Design the outer leg frame of a baby walker's scissor stand. It joins two sliding feet to the rear of the tray and crosses the inner frame at a hub on each side.

Take the hub axis as datum. The legs lie 430 mm apart, centre to centre. Each foot's 6 mm pivot is 171 mm from the hub; the foot has a slot 17 mm wide, whose floor is 13 mm below the pivot. The tray's crossbar seat is 206 mm from the hub on the other side, in line with both pivots. Its bearings have a radius of 8.25 mm and stand 115 to 133 mm each side of the middle, with further ribs at 112 and 139 mm. The hubs turn on 6 mm pins too.

Worst load on the crossbar: 550 N forward and 180 N down, shared by bearings centred 124 mm each side of the middle. Indoor use, wiped damp. 60,000 a year; we have no welding.

One bent tube can be both legs and the crossbar, which avoids any welded joint. The bearings' 8.25 mm radius calls for 16 mm tube with 0.25 mm of play.

Half the load is 289 N, acting 91 mm in from the leg: 26 N m. A 1 mm wall has a section modulus of 166 mm³, so the stress is 158 MPa. S235 steel at 235 MPa carries that, and a thicker wall would only add mass.

The bends have a radius of 80 mm, five tube diameters, which bends easily. The crossbar stays straight to 135 mm from the middle, past the main bearings. At the 139 mm rib it has curved away by less than 0.2 mm, within the play.

The legs run 10 mm past the foot pivots. Their corners then swing at 12.8 mm and just clear the slot's floor. The 6.2 mm holes are pierced sideways, where bending in the leg's plane strains the tube least. Powder coat keeps rust off.

The model, in OpenSCAD:

```openscad
// Outer frame.

$fn = 96;

TUBE = 16;
TUBE_WALL = 1;
BEND_R = 80;
RIVET_HOLE = 6.2;
RAIL_Y = 215;
LEG_END = 10;
OUTER_LOW = 171;
OUTER_UP = 206;

y = RAIL_Y;
pivot = [-OUTER_LOW, 0];
wall = TUBE_WALL;

// Tube section, one bend radius away from the bend axis
module section() {
    translate([BEND_R, 0])
        difference() {
            circle(d = TUBE, $fn = 96);
            circle(d = TUBE - 2 * wall, $fn = 96);
        }
}

// Half of the frame: half the cross rail, one bend and one leg
module half_frame() {
    rail = y - BEND_R;
    leg = OUTER_UP - BEND_R + OUTER_LOW + LEG_END;

    translate([OUTER_UP - BEND_R, y - BEND_R, 0]) {
        rotate([90, 0, 0])
            linear_extrude(height = rail)
                section();
        rotate_extrude(angle = 90, $fn = 144)
            section();
        rotate([90, 0, 90])
            translate([0, 0, -leg])
                linear_extrude(height = leg)
                    section();
    }
}

module frame() {
    half_frame();
    mirror([0, 1, 0])
        half_frame();
}

module rivets() {
    for (p = [[0, 0], pivot])
        translate([p[0], 0, p[1]])
            rotate([90, 0, 0])
                cylinder(d = RIVET_HOLE, h = 600, center = true);
}

difference() {
    frame();
    rivets();
}
```
